The lid of a drain crawler has a brass dome whose flat front end meets stones and roots first, and we need a shield for that end, 25 a year. Measured from the lid's joint face and centre line, the end face is 92 mm wide; its arched top rises from 10 mm at the sides to 35 mm in the middle, and the lid's flat top lies at 6 mm. The face has two M3 threads, 5.5 mm deep, at 22 mm either side and 17 mm up. A transmitter block 22 mm wide stands 6 mm in front of the face, and a camera comes down to 43 mm above the joint. It works in dirty water.

The shield has to take scrapes in dirty water and fit into a 6 mm gap. A flat plate of 4.76 mm stainless 304 does both and leaves 1.2 mm to the transmitter. It is laser-cut, which needs no tool for 25 a year, and its two holes are drilled in a jig.

The outline follows the dome but stands 3 mm above its arch, so that something sliding over the nose strikes steel before brass. Its top is then at 38 mm, 5 mm under the lowered camera. The foot is at 6.3 mm, 0.3 mm clear of the lid's top, so the plate seats on the end face and not on its lower edge. The 3.4 mm holes lie outside the transmitter's width, where a key reaches the screws.

The model, in CadQuery:

```python
"""Nose plate."""

import cadquery as cq

CLEAR = {1.6: 1.8, 2: 2.4, 3: 3.4, 4: 4.5, 5: 5.5, 6: 6.6, 8: 9}
SIDES = (-1, 1)
PLATE = 4.76

LID_T = 6

DOME_HALF = 46
DOME_FOOT = 10
DOME_TOP = 35
NOSE_SCREWS = [(s * 22, 17) for s in SIDES]


def dome_section(plane, foot, proud=0):
    return (
        cq.Workplane(plane)
        .moveTo(-DOME_HALF, DOME_FOOT + proud)
        .threePointArc((0, DOME_TOP + proud), (DOME_HALF, DOME_FOOT + proud))
        .lineTo(DOME_HALF, foot)
        .lineTo(-DOME_HALF, foot)
        .close()
    )


def nose_plate_outline():
    return dome_section("XY", LID_T + 0.3, 3)


plate = nose_plate_outline().extrude(PLATE)
plate = plate.cut(cq.Workplane("XY").pushPoints(NOSE_SCREWS).circle(CLEAR[3] / 2).extrude(PLATE))

result = plate
```
